Nested baggage carts pass 24 V, up to 15 A, through sprung contacts; this part carries one, 6,000 a year. Datum: the middle of the contact's front face at rest. The contact is a 0.61 mm metal strip, 49 mm wide, bent round the front to 8.4 mm high, with a 2.9 mm screw 9 mm back. The part slides in a sleeve between 21 and 43 mm back. At its rear end the sleeve is 50 mm wide, from 5.4 below to 8.4 above; toward the front it narrows by 0.2 mm on every side. It must stop at rest and after 10 mm of travel, against a plate 55 mm back. An 8 mm spring, 31 mm long at rest, pushes from that plate with 4.6 N, 2 mm above the middle. A switch's plunger points down 44.9 mm back and 14 mm to one side, its tip 6.5 mm up; it must close, at 0.8 mm of lift, after about 1 mm of travel. V-0 plastic if plastic.

It must insulate, slide and stay stiff beside live metal, so it is moulded in PA6-GF30 V0. The body is 49 x 13 mm. The part is 44.4 mm long and ends 45 mm behind the contact's face, which leaves exactly 10 mm to the plate behind. At the sleeve's rear end it has about 0.5 mm of room at each side and 0.4 mm above and below; at the front end, about 0.3 mm and 0.2 mm.

In front, a tongue 7.2 mm thick fills the bent strip and takes its screw. At the rear, ears stand out 2.5 mm a side and catch the sleeve's end at rest.

The spring lies in an open trough, 8.6 mm wide, that starts 24 mm back; a shorter body with the spring behind it would have less to guide it. The top rear edge is a 40° ramp: 0.8 mm of lift takes 0.8/tan 40° = 0.95 mm of travel. It runs across most of the width, so the same part serves left and right. Pockets from below keep most walls near 2.5 mm.

The part in CadQuery (millimetres):

```python
"""Contact carrier. y = 0 is the contact's face, z = 0 its middle."""

import math
import cadquery as cq

WALL_R, RIB_R = 1.2, 0.7  # inside corners of mouldings: half the wall between walls, a quarter at ribs and bosses
CONTACT_W = 49
CONTACT_H = 8.4
CONTACT_T = 0.61
CONTACT_TRAVEL = 10
CARRIER_FOOT, CARRIER_TOP, CARRIER_L, CARRIER_EAR, CONTACT_SCREW_Y = -5, 8, 45, 2, 9
SPRING_D, CONTACT_SPRING_L = 8, 31
SENSOR_PRESSED = 1.5
SENSOR_RAMP = 40
PILOT = {2.9: 2.3, 3.5: 2.8}


def tan(degrees):
    return math.tan(math.radians(degrees))


def polar(start, length, degrees):
    return start[0] + length * math.cos(math.radians(degrees)), start[1] + length * math.sin(math.radians(degrees))


def peg(x, y, d, z0, z1, draft):
    """A round boss or pin from z0 down to z1, narrowing by the draft."""
    high = z0 - z1
    return cq.Solid.makeCone(d / 2, d / 2 - high * tan(draft), high, cq.Vector(x, y, z0), cq.Vector(0, 0, -1))


def pilot(x, y, screw, mouth, end):
    """A moulded hole in which a screw cuts its own thread."""
    return peg(x, y, PILOT[screw], mouth, end, 0.6)


TONGUE_H = CONTACT_H / 2 - CONTACT_T
CONTACT_R = 2.6
SPRING_SEAT = CARRIER_L + CONTACT_TRAVEL - CONTACT_SPRING_L
CARRIER_ROOT = SPRING_SEAT - 2.5

w, root = CONTACT_W / 2, CARRIER_ROOT


def carrier_outline(z):
    """The carrier's outline with its ears at height z, drafted from the foot."""
    d = (z - CARRIER_FOOT) * tan(0.5)
    side, ear, r = w - d, w + 2.5 - d, 0.4
    under, back = CARRIER_L - CARRIER_EAR + d, CARRIER_L - d
    bend_y = CARRIER_L - CARRIER_EAR - r
    return (
        cq.Workplane("XY", origin=(0, 0, z))
        .moveTo(-side, d)
        .lineTo(side, d)
        .lineTo(side, bend_y)
        .tangentArcPoint((w + r, under), relative=False)
        .lineTo(ear, under)
        .lineTo(ear, back)
        .lineTo(-ear, back)
        .lineTo(-ear, under)
        .lineTo(-w - r, under)
        .tangentArcPoint((-side, bend_y), relative=False)
        .close()
        .val()
    )


carrier = cq.Workplane(obj=cq.Solid.makeLoft([carrier_outline(CARRIER_FOOT), carrier_outline(CARRIER_TOP)], True))

# the tongue that the strip is bent round
side_view = (
    cq.Workplane("YZ")
    .polyline([
        (CONTACT_T, -TONGUE_H), (root + 0.1, -TONGUE_H), (root, CARRIER_FOOT - 1), (CARRIER_L + 1, CARRIER_FOOT - 1),
        (CARRIER_L + 1, CARRIER_TOP + 1), (root + 0.1, CARRIER_TOP + 1), (root, TONGUE_H), (CONTACT_T, TONGUE_H),
    ])
    .close()
    .extrude(40, both=True)
    .edges("|X and <Y").fillet(CONTACT_R)
    .edges(cq.selectors.NearestToPointSelector((0, root + 0.1, -TONGUE_H))).fillet(RIB_R)
    .edges(cq.selectors.NearestToPointSelector((0, root, TONGUE_H))).fillet(WALL_R)
)
carrier = carrier.intersect(side_view)

# for the spring, whose wire seats in its corners
trough_w, trough_l = SPRING_D + 0.6, CARRIER_L + 2 - SPRING_SEAT
trough_z = 2 - SPRING_D / 2 - 0.3
trough_h = CARRIER_TOP + 1 - trough_z
spread = 2 * trough_h * tan(0.5)
trough = (
    cq.Workplane("XY", origin=(0, SPRING_SEAT + trough_l / 2, trough_z))
    .rect(trough_w, trough_l)
    .workplane(offset=trough_h)
    .rect(trough_w + spread, trough_l + spread)
    .loft(ruled=True)
    .edges().fillet(0.4)
)
carrier = carrier.cut(trough)

pocket = (
    cq.Workplane("XY", origin=((7 + w - 2.5) / 2, (root + CARRIER_L) / 2, CARRIER_FOOT - 1))
    .placeSketch(cq.Sketch().rect(w - 2.5 - 7, CARRIER_L - root - 5).vertices().fillet(2))
    .extrude(CARRIER_TOP - 2.5 - (CARRIER_FOOT - 1), taper=1)
    .faces(">Z").edges().fillet(WALL_R)
)
carrier = carrier.cut(pocket).cut(pocket.mirror("YZ"))

# a moulded hollow that is open below, with all its other edges rounded
room = (
    cq.Workplane("XY", origin=(1.1, 3.6, CARRIER_FOOT - 1))
    .rect(w - 2.5 - 1.1, root - 0.8 - 3.6, centered=False)
    .extrude(TONGUE_H - 2.5 - (CARRIER_FOOT - 1), taper=1)
    .cut(cq.Workplane(obj=peg(0, CONTACT_SCREW_Y, 6, TONGUE_H, CARRIER_FOOT - 2, 1)))
    .edges("not <Z").fillet(WALL_R)
)
carrier = carrier.cut(room).cut(room.mirror("YZ"))

# ramp for the outlet switch
knee = (CARRIER_L, CARRIER_TOP - SENSOR_PRESSED - 0.5)
ramp = (
    cq.Workplane("YZ")
    .polyline([polar(knee, 1, -SENSOR_RAMP), polar(knee, 5, 180 - SENSOR_RAMP), (CARRIER_L + 1, CARRIER_TOP + 2)])
    .close()
    .extrude(w - 4, both=True)
)
carrier = carrier.cut(ramp)

carrier = carrier.cut(cq.Workplane(obj=pilot(0, CONTACT_SCREW_Y, 2.9, TONGUE_H, -TONGUE_H - 1)))

result = carrier
```
